Motor cables climb through the middle of a robot's turning base, which is full of oil, and need a fixed dry way. Heights run from the top face of the base's seat. The base has a 78 mm bore reaching 12 mm down. A reducer's fixed carrier lies on that face with a 70.5 mm bore up to 22 mm, and must not pass oil along it. Above, to 114 mm, a sleeve of 76 mm bore spins at about 1,020 rpm. A 70 mm lip seal in the turning frame runs at 138 to 148 mm, below a 74 mm opening in the frame; the frame is lowered into place with this seal in it, its lip side down. Plastic bell-mouth bushes for a 62 mm bore push into both ends. Apart from seal drag there is no load; 1,200 a year.

The seal asks for 70 mm outside and the bushes for 62 mm inside, which leaves a 4 mm wall, ample for a part without load. It clears the spinning sleeve by 3 mm all round.

I turn it from C45 tube and grind the foot and the length where the lip runs, since a rough surface there would wear the seal. The top ends at 152 mm, 4 mm above the seal. Its last 5.5 mm are a 20 degree cone from 70 down to 66 mm, because the seal comes down over it with the frame. A free lip is 1 to 2 mm smaller than its shaft, so 68 to 69 mm: a plain 0.6 mm chamfer at 45 degrees would only narrow the end to 68.8 mm and could catch or fold it, while 66 mm enters with at least 2 mm to spare. I have the cone polished, with the edge where it meets the 70 mm. The bore's chamfer at that end is 1 mm, so that a 1 mm rim is left; the lip, low in the seal, still runs on the full 70 mm.

The foot is 78.06 mm across and 11.8 mm long, a press fit in the base. It stays 0.2 mm below the seat's face, so the carrier lands on the base and not on the tube. As the foot is wider than the carrier's bore, it can't creep upward once the reducer is on.

Oil could still run down between tube and carrier. A groove 2.7 mm wide at 10 mm height, 67.3 mm at its floor, holds a 2 mm O-ring squeezed to 1.6 mm. At the foot the bore has a 2 mm chamfer to start its bush; at the top, the 1 mm that the cone leaves room for still opens the bore to 64 mm, which is enough.

The model, in FreeCAD:

```python
"""Cable tube. It stands upright along Z; the top face of the base's seat, from which heights are given, lies at z = 140 (OUTPUT_1)."""

import FreeCAD as App
import Part
from FreeCAD import Vector

LEAD_IN = 0.6  # chamfer on seats and shaft ends
PRESS = 0.06  # on a tube that is pressed in
GROOVE_WIDTH, GROOVE_DEPTH = 2.7, 1.6  # for an O-ring of 2, measured from the face that it seals on

OUTPUT_1 = 140
CABLE_WAY = 62
CABLE_WAY_TOP = 292

CABLE_TUBE_GROOVE = OUTPUT_1 + 10
SEAL_CONE = (2, 5.5)  # drop and length of the polished 20 degree cone that takes the top through the frame's seal
TOP_CHAMFER = 1  # in the bore: it leaves a rim of 1 within the cone


def grooved(line, d, bore, z):
    """A shaft's line with an O-ring's groove at z, where its diameter is d."""
    floor, before, after = bore / 2 - GROOVE_DEPTH, z - GROOVE_WIDTH / 2, z + GROOVE_WIDTH / 2
    return [*[p for p in line if p[1] < z], (d / 2, before), (floor, before), (floor, after), (d / 2, after), *[p for p in line if p[1] > z]]


def make_cable_tube():
    bottom, shoulder = OUTPUT_1 - 12, OUTPUT_1 - 0.2
    seat = (78 + PRESS) / 2
    outside = grooved([
        (seat - LEAD_IN, bottom),
        (seat, bottom + LEAD_IN),
        (seat, shoulder - LEAD_IN),
        (seat - LEAD_IN, shoulder),
        (35, shoulder),
        (35, CABLE_WAY_TOP - SEAL_CONE[1]),
        (35 - SEAL_CONE[0], CABLE_WAY_TOP),
    ], 70, 70.5, CABLE_TUBE_GROOVE)
    inside = [
        (CABLE_WAY / 2 + 2, bottom),
        (CABLE_WAY / 2, bottom + 2),
        (CABLE_WAY / 2, CABLE_WAY_TOP - TOP_CHAMFER),
        (CABLE_WAY / 2 + TOP_CHAMFER, CABLE_WAY_TOP),
    ]
    points = [Vector(r, 0, z) for r, z in outside + inside[::-1]]
    half_section = Part.Face(Part.makePolygon(points + points[:1]))
    return half_section.revolve(Vector(0, 0, 0), Vector(0, 0, 1), 360)


result = make_cable_tube()
Part.show(result)
```
